To keep its tool level, a desktop robot arm passes the turntable's direction on at the elbow through this part, which swings freely on the elbow pin. It turns on a flanged ball bearing of 6 × 19 × 6 mm with a 22 mm flange 1.5 mm thick, and carries two riveted pins with 6 mm shanks for the levelling rods, both on its left side: one 28 mm from the elbow at 50° above level forward, one 34 mm away at 160°. With the tool blocked, the front rod pulls with up to 480 N and the rear one with 270 N, nearly in the same direction. Each pulls on its pin 3 to 3.3 mm out from the left face. The right forearm plate passes 2 mm beside its right face. One per arm, 400 a year.

Both rods pull in one plane, so a flat plate carries them: 3 mm 6061-T6, laser-cut to a line drawn tight round three circles. There are no inner corners to crack, and no material beyond what joins the pivots.

Round the bearing the circle has a 13.5 mm radius, which leaves 4 mm of wall. The seat is bored to 18.99 mm after cutting, because a laser edge will not hold a press fit. The pins' circles have a 7 mm radius, again 4 mm of wall; 480 N over two walls of 4 × 3 mm is 20 MPa. The rod also bends the plate, as it pulls up to 4.8 mm from the plate's middle: 480 N × 4.8 mm is 2.3 N m. If these two walls took all of it, with 8 × 3² / 6 = 12 mm³, that would add 192 MPa. The sum of 212 MPa is still below the 240 MPa at which 6061-T6 yields, but with little to spare, so a softer temper will not do.

The right side has only 2 mm, and the bearing's flange takes 1.5 of them. The pins are therefore riveted over into 7.6 mm countersinks, flush with that face. Bearing and pin holes get a 0.3 mm chamfer as a lead-in.

CAD program (CadQuery, mm):

```python
"""Triangle, lying on its left face: the elbow's axis is at the origin, x points forward, y up and z to the arm's right."""

import math
import cadquery as cq


def polar(length, angle, origin=(0, 0)):
    return origin[0] + length * math.cos(math.radians(angle)), origin[1] + length * math.sin(math.radians(angle))


REAR_ARM, REAR_ANGLE = 34, 160  # from the elbow to the rear rod's pin, and its angle from level forward
FRONT_ARM, FRONT_ANGLE = 28, 50  # the same for the front rod's pin
PLATE = 3  # thickness
EDGE = 0.3  # edge break and lead-in
F626 = (6, 19, 6, 22, 1.5)
PRESS = 0.01  # a seat is this much under its bearing, which goes in to its flange with retaining compound
PIN_BOSS = 7
RIVET_D, RIVET_HEAD = 6, 7.6  # the shank is riveted over into a countersink, flush with the back of its plate
TRIANGLE_BOSS = 13.5  # round an F626, which takes both levelling rods' forces and their tilt


def seat_for(bearing_size):
    return bearing_size[1] - PRESS


def tangent(a, b):
    """Ends of the line that touches circles a and b, each (x, y, radius), on the right of the way from a to b."""
    way = math.degrees(math.atan2(b[1] - a[1], b[0] - a[0]) - math.acos((a[2] - b[2]) / math.dist(a[:2], b[:2])))
    return polar(a[2], way, a), polar(b[2], way, b)


def wrap(*circles):
    """The outline drawn tight round circles that are listed anticlockwise."""
    sides = [tangent(a, b) for a, b in zip(circles, circles[1:] + circles[:1])]
    outline = cq.Workplane("XY").moveTo(*sides[0][0])
    for (_, end), (onward, _) in zip(sides, sides[1:] + sides[:1]):
        outline = outline.lineTo(*end).tangentArcPoint(onward, relative=False)
    return outline.close()


def rounds(part, *diameters):
    """The circular edges of the given diameters on the plate's two faces."""
    return part.faces("<Z or >Z").edges("%CIRCLE").filter(
        lambda edge: any(abs(edge.radius() - diameter / 2) < 1e-4 for diameter in diameters)
    )


TRIANGLE_PINS = [polar(FRONT_ARM, FRONT_ANGLE), polar(REAR_ARM, REAR_ANGLE)]


def triangle_outline():
    return wrap((0, 0, TRIANGLE_BOSS), *[(*at, PIN_BOSS) for at in TRIANGLE_PINS])


triangle = (
    triangle_outline()
    .extrude(PLATE)
    .faces(">Z")
    .workplane(origin=(0, 0, 0))
    .hole(seat_for(F626))
    .pushPoints(TRIANGLE_PINS)
    .cskHole(RIVET_D, RIVET_HEAD, 90)
)
triangle = rounds(triangle, seat_for(F626), RIVET_D).chamfer(EDGE)

result = triangle
```
